- One of six supports that hold a quadcopter's battery deck above its middle plate.
- Datum: the post's axis, on the middle plate's top face. The deck's underside is 22 mm above.
- An M3 screw enters from below by 5 mm, and another from above by 5.5 mm.
- A circuit board's edge passes 3.8 mm from the axis. It moves up to 0.8 mm on soft mounts and must lift out past the post.
- Load: in a 50 g landing the deck's 0.42 kg presses with 206 N. Allow half of it, about 100 N, on one post.
- Outdoor use, dry. 800 a year.

The board leaves a radius of 3.0 mm once its movement is taken off. A 5 mm round bar uses 2.5 mm of that, and leaves 1 mm of metal outside an M3 thread.

Round 7075 bar needs only facing, drilling, tapping and a small chamfer on a lathe. The length is 22 mm, face to face. Each end is drilled 8.5 mm deep and tapped for 7 mm, so neither screw reaches the end of its thread, and 5 mm of solid bar remains between the bores.

At the threaded section the area is π/4 × (25 − 9) = 12.6 mm², so 100 N gives 8 MPa, far below what the alloy carries. A 0.2 mm chamfer at each end keeps burrs off the plates.

CAD program (build123d, mm):

```python
"""Middle standoff."""

from build123d import *

BOTTOM_T = 3
ARM_T = 6
MIDDLE_T = 3
BOTTOM_Z = 5
ARM_Z = BOTTOM_Z + BOTTOM_T
MIDDLE_Z = ARM_Z + ARM_T
DECK_Z = MIDDLE_Z + MIDDLE_T
TOP_Z = 39
STANDOFF_D, STANDOFF_TAPPED, STANDOFF_DRILLED = 5, 7, 8.5
length = TOP_Z - DECK_Z

with BuildPart() as post:
    Cylinder(STANDOFF_D / 2, length, align=(Align.CENTER, Align.CENTER, Align.MIN))
    chamfer(post.edges().filter_by(GeomType.CIRCLE), 0.2)
    with Locations(Location((0, 0, 0), (180, 0, 0)), (0, 0, length)):
        Hole(1.5, STANDOFF_TAPPED)
        Hole(1.25, STANDOFF_DRILLED)

result = post.part
```
